Before a transformer or choke is potted in its earthed aluminium housing, something must carry the coil and keep its copper off the floor until the compound, poured under vacuum, has set; it then stays there for good. The floor is flat, about 79 mm square and 73 mm below the housing's mouth. The coil is 67 mm high, with a flat underside 28.5 mm wide and 46 long on the transformers or 54 on the chokes, and the terminals above it reach 3.5 mm down from the mouth. Coil and core weigh under 2 kg, the winding may reach 130 °C and carries up to 500 V, and one piece has to suit both kinds, at 80,000 a year.

The height is nearly settled by what is left: 73 − 67 − 3.5 = 2.5 mm. A 2 mm sheet leaves 0.5 under the terminals, while a 3 mm one would push the coil into them.

Silicone insulates and stands 130 °C for good. It is also soft enough not to mark the winding's insulation. Under 2 kg it carries only 20 / (27 × 46) = 0.016 MPa, so it hardly sinks and the coil keeps its height.

The pad is a plain rectangle, 27 × 46, with corners of radius 3. It is 1.5 narrower than the coil's flat, so no edge stands out under the curve beside it, where air could be caught in the compound. Its length is that of the shorter coil. Under the longer one it stops 4 mm short at each end, and compound fills the rest.

With no feature in its thickness, it is die-cut from sheet.

CAD program (OpenSCAD, mm):

```openscad
// Pot liner. Lies under the flat of a coil and keeps it off the pot's floor until the potting has set.

$fn = 96;

LINER_T = 2;
E_LEG = 20;
FORMER_WALL = 1.1;
FORMER_PLAY = 0.4;
FORMER_W = E_LEG + 2 * (FORMER_WALL + FORMER_PLAY);
SECONDARY_L = 46;
CORNER_R = 3;

module rounded_rectangle(size, r) {
    offset(r = r)
        square([size[0] - 2 * r, size[1] - 2 * r], center = true);
}

linear_extrude(height = LINER_T)
    rounded_rectangle([FORMER_W + 4, SECONDARY_L], CORNER_R);
```
